A diver's keypad rides on the inflator hose of the buoyancy jacket, and this part holds it there.

- Hose: corrugated rubber, 31 mm over the ribs and 27 between them, with ribs 8 mm apart. It must stay free to bend and must not be crushed.
- Keypad: 74 mm wide, about 0.5 kg. Its flat back lies 21.5 mm from the hose's centre line.
- A steel bar, 14 × 88 × 2 mm, is screwed to that back by two M3 screws 76 mm apart along the hose. It can trap something 1.5 mm thick.
- The keypad should not slide or rock when a gloved hand presses it, yet must come off the hose for service.
- Sea water. 20 a year.

A rigid clamp would crush the hose or stop it from bending, so the keypad is held by a closed loop of elastic webbing. Stretched over the ribs, it grips without any fitting on the hose.

The webbing is 1.5 mm thick, which is what the bar can trap against the keypad's back. It is 60 mm wide. That passes between the two screws, and covers seven ribs of the hose, so the loop can't creep along it and the keypad doesn't rock end to end.

Seen from the end, the loop lies flat under the keypad for about 54 mm, turns down round the bar's edges at both sides and closes round the hose. The wide top steadies the keypad against tipping sideways, and needs the bar inside it to hold it out. A bar 14 mm wide all along can't do that: the way round hose and bar is then only 111 mm, 44 mm less than round the wide top, and a loop short enough to grip draws in to the bar and lets the keypad rock. So the bar's designer is asked to widen its middle to 56 mm over the band's 60 mm, with its edges rounded to a radius of 1 mm; its ends, which take the screws, stay 14 mm wide. The band is drawn to suit, as fitted: the way round is 155 mm, and the loop is cut to 130 mm, which stretches it by a fifth. It must not be made before the bar is widened: on the 14 mm bar it would hang 19 mm slack. Undoing two screws frees the keypad. The loop is cut to length and closed at the sewing bench, with its ends butted under the bar and joined by zigzag stitches: a lap would be 3 mm thick, and the bar has room for 1.5 mm.

CAD program (FreeCAD, mm):

```python
"""Keypad band."""

import math
import FreeCAD as App
import Part
from FreeCAD import Vector

HOSE_D = 31
WEB_T = 1.5
BAND_BAR = (14, 88, 2)
BAR_MIDDLE_W = 56  # the bar's width inside the band, asked of its designer; its edges are fully round there
KEYPAD_BAND_W = 60


def polar(r, angle):
    return Vector(r * math.cos(math.radians(angle)), r * math.sin(math.radians(angle)), 0)


def over(rounds):
    """The course of a strip drawn over rounds (x, y, radius; a negative radius turns right): start, heading, and moves (straight, radius, angle)."""
    runs = []
    for (x0, y0, r0), (x1, y1, r1) in zip(rounds, rounds[1:]):
        span = math.hypot(x1 - x0, y1 - y0)
        runs.append((math.sqrt(span ** 2 - (r1 - r0) ** 2), math.degrees(math.atan2(y1 - y0, x1 - x0) - math.asin((r1 - r0) / span))))
    moves = [(length, abs(r), math.copysign(math.copysign(1, r) * (then - now) % 360, r)) for (length, now), (_, then), (_, _, r) in zip(runs, runs[1:], rounds[1:])]
    return rounds[0][:2], runs[0][1], moves + [(runs[-1][0], 0, 0)]


def course_edges(course, aside=0):
    """The lines and arcs that run beside a course, to its left."""
    at, heading, moves = Vector(*course[0], 0), course[1], course[2]
    beside, edges = lambda p, h: p + polar(aside, h + 90), []
    for length, radius, angle in moves:
        end = at + polar(length, heading)
        edges.append(Part.LineSegment(beside(at, heading), beside(end, heading)).toShape())
        at = end
        if angle:
            inward = math.copysign(90, angle)
            centre = at + polar(radius, heading + inward)
            on_arc = lambda turn: centre - polar(radius, heading + turn + inward)
            edges.append(Part.Arc(*(beside(on_arc(turn), heading + turn) for turn in (0, angle / 2, angle))).toShape())
            at, heading = on_arc(angle), heading + angle
    return edges


def strip_section(course, thickness):
    left, right = course_edges(course, thickness / 2), course_edges(course, -thickness / 2)
    start, end = [Part.makeLine(left[i].Vertexes[i].Point, right[i].Vertexes[i].Point) for i in (0, -1)]
    return Part.Face(Part.Wire([*left, end, *reversed(right), start]))


BAND_RISE = HOSE_D / 2 + BAND_BAR[2] + 2.5 + WEB_T / 2  # from the hose's middle to the band under the case
BAR_EDGE_X, BAR_EDGE_BEND = (BAR_MIDDLE_W - BAND_BAR[2]) / 2, (BAND_BAR[2] + WEB_T) / 2  # the band's rounds over the bar's edges
# Cut to 130, and drawn as fitted, stretched to 155; the butted ends are drawn 0.2 apart
KEYPAD_BAND_COURSE = over([(-0.1, BAND_RISE, 0), (-BAR_EDGE_X, BAND_RISE - BAR_EDGE_BEND, BAR_EDGE_BEND), (0, 0, HOSE_D / 2 + WEB_T / 2 - 0.2),
                           (BAR_EDGE_X, BAND_RISE - BAR_EDGE_BEND, BAR_EDGE_BEND), (0.1, BAND_RISE, 0)])
course = KEYPAD_BAND_COURSE
thickness = WEB_T
width = KEYPAD_BAND_W

section = strip_section(course, thickness).translated(Vector(0, 0, -width / 2))

result = section.extrude(Vector(0, 0, width))
Part.show(result)
```
